- Joins the piston rod of a crane's boom cylinder to the cross tube that takes the boom's pin.
- Datum: end face of the rod, on its axis.
- Rod: 50.8 mm, its end face 49.9 mm across inside the chamfer. Inside is an M24 × 3 thread, 34 mm deep, in a hole 40 mm deep.
- Cross tube: 76.2 mm outside, square to the rod, its near side 20 mm from the datum. It is steel and can be welded.
- Must come apart from the rod for seal changes.
- Push: 291 kN at the holding valve's limit.
- Pull: low in normal work, since the boom's weight keeps the rod pressed. Full oil pressure would pull 176 kN if the boom were driven down onto an obstacle.
- Outdoors; 150 a year.

Push is the load that counts every day, so it goes through a shoulder and not through the thread. The body has the rod's own 50.8 mm diameter and seats on the rod's end: 291 kN over 1,500 mm² is 194 MPa, within S355.

The part is turned from bar. S355 also welds well to the cross tube. The flat end touches the tube along a line, and the gap opens to almost 10 mm at the rim, which makes a ready groove for the weld.

A 28 mm stud with an M24 × 3 thread screws into the rod and lets the eye come off for new seals. Beside the shoulder a 20 mm neck gives the thread its run-out.

That neck is the weak spot. S355 bar this thick yields at 335 MPa, so its 314 mm² yield at about 105 kN, and the 176 kN pull is not met. The lowering side needs a relief valve set well below 12.5 MPa.

CAD program (OpenSCAD, mm):

```openscad
// Luff rod end.

$fn = 96;

ROD = 50.8;
ROD_STUB = 20;
ROD_THREAD = 24;

// A piece revolved about z from (diameter, z) points.
module turned(profile) {
    rotate_extrude()
        polygon([for (p = profile) [p[0] / 2, p[1]]]);
}

turned([
    [0, -28],
    [ROD_THREAD - 4, -28],
    [ROD_THREAD, -26],
    [ROD_THREAD, -6],
    [ROD_THREAD - 4, -6],
    [ROD_THREAD - 4, 0],
    [ROD, 0],
    [ROD, ROD_STUB],
    [0, ROD_STUB]
]);
```
